One part in a robot's elbow must hold both a drive tube's rear bearing and the motor that drives it by belt. Datum: the tube's axis, X sideways, Y up.

The bearing, 52 mm outside and 7 mm wide, is already on the tube when your part goes on from behind. The housing has four M6 threads at X ±48, Y 8 and −44, and the part enters through an opening 114 mm wide. The motor hangs in front on its own plate, with M4 threads at X ±35, Y −32 and −51. Its axis is at Y −58 and must shift by 2 mm either way to tension the belt. Its pulley, 34.3 mm across, passes through your part.

Two cables, 5 and 4.5 mm thick, pass at X 47, Y −16 and −22. A belt guard stands on two M4 studs, 7 mm long, at X ±29, Y −18. The belt pulls with about 250 N. We need 1,000 a year.

Everything attaches in one plane, so a flat plate does the job: 6061 aluminium, 9.5 mm thick. That thickness takes the full width of the bearing and the whole guard stud. The outline is cut by laser. Bearing seat, slots and screw holes are machined in one set-up, so that they lie true to each other and leave the motor its full shift either way. That shift sets the belt's centre distance.

The seat goes right through, so the plate slides over the bearing from behind. It is 0.02 mm over size, and the bearing's still outer ring can float. The M6 holes have 0.6 mm of play. The bearing therefore centres the plate before the screws are tightened.

Four upright slots, each with 4 mm of travel, let the motor shift. The pulley's opening breaks out at the lower edge, so the pulley is free over the whole shift. The plate is 110 mm wide and passes the housing's opening. A notch in each side, in to X 42, lets the cables by, and keeping both makes the outline symmetrical.

The model, in CadQuery:

```python
"""J4 bearing plate."""

import cadquery as cq

LEAD_IN = 0.6  # chamfer at the mouth of a seat
SLIDING = 0.02
SLAB = 9.53
CLEAR = {3: 3.4, 4: 4.5, 5: 5.5, 6: 6.6, 8: 9, 10: 11, 12: 13.5, 14: 15.5}


def corners(across, along, at=(0, 0)):
    return tuple((at[0] + a * across / 2, at[1] + b * along / 2) for a, b in ((1, 1), (-1, 1), (-1, -1), (1, -1)))


def pair(across, v=0):
    return ((-across / 2, v), (across / 2, v))


def symmetric(half):
    """An outline from its corners (u, v, radius) to the right of the middle."""
    return [*half, *((-u, v, r) for u, v, r in reversed(half))]


J4_CENTRES = 58
MOTOR_SLIDE = 4  # travel of the motors in their tensioning slots
SMALL_BEARING = (40, 52, 7)
BRIDGE_SPOTS = corners(96, 52, (0, -18))
BRIDGE = ((14, 33, 10), (31, 17, 0), (55, 17, 4), (55, -10, 3), (42, -10, 5), (42, -28, 5), (55, -28, 3), (55, -45, 4),
          (40, -60, 4))  # half its outline; the J4 motor's pigtails pass a notch in its side
J4_PLATE_SPOTS = corners(70, 19, (0, 16.5))
GUARD_SPOTS = pair(58, -18)

outline = symmetric(BRIDGE)
bridge = cq.Workplane("XY").polyline([(u, v) for u, v, r in outline]).close().extrude(SLAB)
for u, v, r in outline:
    if r:
        bridge = bridge.edges("|Z").edges(cq.selectors.NearestToPointSelector((u, v, SLAB / 2))).fillet(r)

# bearing seat, with its lead-in underneath
bridge = (
    bridge.faces(">Z").workplane(origin=(0, 0, SLAB))
    .hole(SMALL_BEARING[1] + SLIDING)
    .faces("<Z").edges("%CIRCLE").edges(cq.selectors.RadiusNthSelector(-1))
    .chamfer(LEAD_IN)
)

bridge = (
    bridge.faces(">Z").workplane(origin=(0, 0, SLAB))
    .pushPoints([(0, MOTOR_SLIDE / 2 - J4_CENTRES)])
    .hole(37)
    # The motor slides in these to tension its belt.
    .pushPoints([(u, v - J4_CENTRES) for u, v in J4_PLATE_SPOTS])
    .slot2D(MOTOR_SLIDE + CLEAR[4], CLEAR[4], 90)
    .cutThruAll()
    .pushPoints(BRIDGE_SPOTS)
    .hole(CLEAR[6])
    .pushPoints(GUARD_SPOTS)
    .hole(4)
)

result = bridge
```
